- Catches buffer and water dripped or spilt just behind the place where users load a DNA analyser's sample tray. It must lift out by hand for rinsing and hold at least 100 mL.
- It sits in an opening in a steel floor. Datum: the opening's front edge, at the floor's upper face.
- The opening is 169 mm wide, with floor on both sides and in front. It has no rear edge: a moving slide comes forward through it to 124 mm behind the datum.
- The sample tray passes 18 mm above the floor.
- Below, 80 mm is free.
- Liquids: water-based buffer, deionised water. Room temperature.
- Load: its own contents only.
- Needed: 500 a year.

A shallow open dish with no precise faces suits vacuum forming. The tool is a single cheap form, which matters at 500 a year, and ABS stands water and buffer. Sheet of 1.6 mm draws down to about 1.3 mm.

The body is 110 x 168 mm at the top, so it drops into the opening with 0.5 mm at each side. A 5 mm rim hangs it on the floor at the front and both sides; the rear rim spans the gap. The rim ends about 116 mm behind the front edge, clear of the slide at 124.

The dish is 16 mm deep. Mean inside area is about 105 x 163 mm, so it holds some 270 mL to the brim and can be carried without slopping at 100. Walls lean 10° to release from the form, and the corners are rounded so that the sheet doesn't thin there and the tray wipes clean. The rim stands only 1.3 mm above the floor, well under the passing tray.

The model, in CadQuery:

```python
"""Well drip tray.

The origin is the middle of its underside: 56.5 mm behind the opening's front edge,
midway across the opening and 16 mm below the floor's upper face. x runs to the back, z up.
"""

import cadquery as cq

DRIP_WALL, DRIP_RIM, DRIP_DRAFT = 1.3, 5, 10
WELL_DRIP = (110, 168, 16)


def drip_form(size, inset):
    """What fills a drip tray from above, up to the level of its rim."""
    outline = (
        cq.Sketch()
        .rect(size[0] - 2 * inset, size[1] - 2 * inset)
        .vertices()
        .fillet(10 - inset)
    )
    top = cq.Plane(origin=(0, 0, size[2] + inset), xDir=(1, 0, 0), normal=(0, 0, -1))
    return (
        cq.Workplane(top)
        .placeSketch(outline)
        .extrude(size[2], taper=DRIP_DRAFT)
        .faces("<Z")
        .edges()
        .fillet(4 - inset)
    )


size = WELL_DRIP

rim = (
    cq.Workplane("XY", origin=(0, 0, size[2]))
    .rect(size[0] + 2 * DRIP_RIM, size[1] + 2 * DRIP_RIM)
    .extrude(DRIP_WALL)
    .edges("|Z")
    .fillet(5 + DRIP_RIM)
)

result = drip_form(size, 0).union(rim).cut(drip_form(size, DRIP_WALL))
```
